The lower cover of a guide robot hides wheels and batteries. We make 40 a year. Datum: body axis, floor at z = 0, tail toward −y.

- Below it a bumper ends at z = 57. It reaches 308 mm in front and 425 mm at the tail, with straight flanks between, and must be touched first.
- Above, the next cover begins at z = 282 with a radius of 263 mm.
- It rests on a deck at z = 277, with M5 threads at a radius of 236 mm, 18 and 112 degrees to either side of the tail.
- It is lowered past four brackets, 18 mm wide and out to a radius of 254 mm, 36 degrees to either side of nose and tail.
- Wheels reach a radius of 265 mm at z = 100.
- Tail: a mains inlet 31 mm wide, up to z = 96; M4 threads at x ±45, y = −381, z = 80; a 3 mm lamp at x = 32.
- It takes kicks and mop water.

At 40 a year a cover this big is vacuum formed, from ABS sheet coloured right through so that scratches don't show. The sheet goes into a hollow tool and shrinks away from it, so 1.5 degrees of draft is enough. The deep draw stretches the sheet about 2.4 times, so 7 mm leaves a 3 mm wall on average. A hollow tool thins the sheet most at its far end, here the rolled edge and the screw tabs, so a plug must push the sheet in ahead of the vacuum.

The wall starts at a radius of 274 mm, 34 mm inside the bumper and a few millimetres outside the wheels. Two flat flanks run to the tail, whose back falls in an S to the upright nose with the inlet.

The top rolls in to a routed opening of 248 mm radius. Four tabs reach inward for the deck screws, with 7 mm holes because formed parts vary. Four scallops reach 257.5 mm and let the brackets pass. An open notch, 32 mm wide, lets the skirt slide down over the inlet.

The tail's two M4 screws have 6 mm holes, under flanged heads. The usual 4.5 mm would leave 0.25 mm of play each way where the deck screws have 1 mm. The lower edge is trimmed at z = 58, 1 mm above the bumper. At z = 57, with a tab thinner than 3 mm, the skirt would stand on the bumper and not on the deck; the gap lets a tab be as thin as 2 mm.

CAD program (build123d, mm):

```python
"""Skirt."""

import math
from functools import cache
from build123d import *

MAX = (Align.CENTER, Align.CENTER, Align.MAX)
SIDES = (1, -1)


def polar(radius, turn):
    """A point in plan, so many degrees round from the tail toward +x."""
    return radius * math.sin(math.radians(turn)), -radius * math.cos(math.radians(turn))


def quartered(turn):
    return turn, -turn, 180 - turn, turn - 180


def radial(turn, radius, z):
    """A place on an upright wall, with its z pointing outward and its y upward."""
    return Rot(0, 0, turn) * Pos(0, -radius, z) * Rot(90, 0, 0)


def above(points, z):
    return [Pos(x, y, z) for x, y in points]


BUMPER_Z = 20
BUMPER_H = 37
SKIRT_GAP = 1  # over the bumper, so that the skirt rests on the deck even with a thin tab
FLANK = 57.5  # the tail's flat flanks face this far round from -y
WALL = 3
SKIRT_Z0, SKIRT_Z1, SKIRT_R, SKIRT_DRAFT, SKIRT_ROLL = BUMPER_Z + BUMPER_H, 280, 274, 1.5, 9
TAIL = [(389, 45), (387, 80), (376, 116), (357, 140), (325, 166), (291, 188), (275, 208), (270, 236), (268.6, SKIRT_Z1 - SKIRT_ROLL)]  # radius and height of the tail's back
TAIL_CORNER = 24
SKIRT_OPENING, SKIRT_TAB_R, SKIRT_TAB_W, SKIRT_TABS = 248, 224, 30, (18, -18, 112, -112)
SKIRT_SCREWS = [polar((SKIRT_OPENING + SKIRT_TAB_R) / 2, turn) for turn in SKIRT_TABS]
SKIRT_SCALLOP, SKIRT_SCALLOP_AT = 30, 227.5  # radius and place of the room round each shell bracket
INLET_NOTCH, TAIL_SCREW_TURN, LAMP_TURN, NOSE_LEAN = (32, 98), 6.7, 4.8, 8
COVER_HOLE = 7  # under a flanged M5 head, it leaves a shell 1 of play each way
TAIL_HOLE = 6  # the same play under a flanged M4 head
CONE_SCREW_TURN = 36


def bore(places, d, depth):
    """A hole down each place's z."""
    with Locations(*places):
        Cylinder(d / 2, depth, align=MAX, mode=Mode.SUBTRACT)


def skirt_section(z, radius, nose, corner):
    """The skirt at one height: round in front, two flanks, and the tail's back as an arc about the axis."""
    out, back = Vector(polar(1, FLANK)), Vector(polar(1, FLANK - 90))
    run = math.sqrt((nose - corner) ** 2 - (radius - corner) ** 2)
    centre = out * (radius - corner) + back * run
    a, b, d = out * radius, centre + out * corner, centre.normalized() * nose
    c = centre + ((b + d) / 2 - centre).normalized() * corner
    a, b, c, d, e, f, g, h = (Vector(side * p.X, p.Y, z) for side in SIDES for p in (a, b, c, d))
    arc, line = Edge.make_three_point_arc, Edge.make_line
    return Wire([arc(e, (0, radius, z), a), line(a, b), arc(b, c, d), arc(d, (0, -nose, z), h), arc(h, g, f), line(f, e)])


@cache
def skirt_body(inset=0):
    """The skirt as a solid; with an inset, the room inside it."""
    back, sections, steps = Edge.make_spline([Vector(r, z) for r, z in TAIL]), [], 24
    for k in range(steps + 1):
        way = back % (k / steps)
        at = back @ (k / steps) + Vector(-way.Y, way.X) * inset
        z = TAIL[-1][1] if k == steps else at.Y
        radius = SKIRT_R - inset - (z - SKIRT_Z0) * math.tan(math.radians(SKIRT_DRAFT))
        reach = max(at.X - radius, 0.3)
        corner = TAIL_CORNER * (1 + 60 / (reach + 12)) * min(1, 0.35 + (z - TAIL[0][1]) / 120)
        sections.append(skirt_section(z, radius, radius + reach, corner - inset))
    roll = [((SKIRT_ROLL - inset) * (1 - math.cos(a)), (SKIRT_ROLL - inset) * math.sin(a)) for a in (math.radians(15 * k) for k in range(7))]
    with BuildPart() as body:
        add(Solid.make_loft(sections))
        add(Solid.make_loft([skirt_section(z + up, radius - back, radius + reach - back, corner - inset - back) for back, up in roll]))
    return body.part


def skirt_opening():
    with BuildSketch() as opening:
        Circle(SKIRT_OPENING)
        with Locations(*(polar(SKIRT_SCALLOP_AT, turn) for turn in quartered(CONE_SCREW_TURN))):
            Circle(SKIRT_SCALLOP)
        for turn in SKIRT_TABS:
            with Locations(Rot(0, 0, turn) * Pos(0, -SKIRT_TAB_R - 30)):
                Rectangle(SKIRT_TAB_W, 60, mode=Mode.SUBTRACT)
        fillet([v for v in opening.vertices() if abs(v.Y) > 1], 6)
    return opening.sketch


def nose_place(turn, sunk=0):
    """A place on the tail's nose, square to its skin."""
    return radial(turn, *TAIL[1]) * Rot(-NOSE_LEAN, 0, 0) * Pos(0, 0, -sunk)


with BuildPart() as skirt:
    add(skirt_body())
    add(skirt_body(WALL), mode=Mode.SUBTRACT)
    split(bisect_by=Plane.XY.offset(SKIRT_Z0 + SKIRT_GAP))
    extrude(Pos(0, 0, SKIRT_Z1 + 1) * skirt_opening(), -WALL - 2, mode=Mode.SUBTRACT)
    with BuildSketch(Plane.XZ.offset(TAIL[0][0] + 5)):
        with Locations((0, SKIRT_Z0)):
            RectangleRounded(INLET_NOTCH[0], 2 * (INLET_NOTCH[1] - SKIRT_Z0), 3)
    extrude(amount=-20, mode=Mode.SUBTRACT)
    bore([nose_place(side * TAIL_SCREW_TURN, -2) for side in SIDES], TAIL_HOLE, 8)
    bore([nose_place(LAMP_TURN, -2)], 4, 8)
    bore(above(SKIRT_SCREWS, SKIRT_Z1 + 1), COVER_HOLE, WALL + 2)

result = skirt.part
```
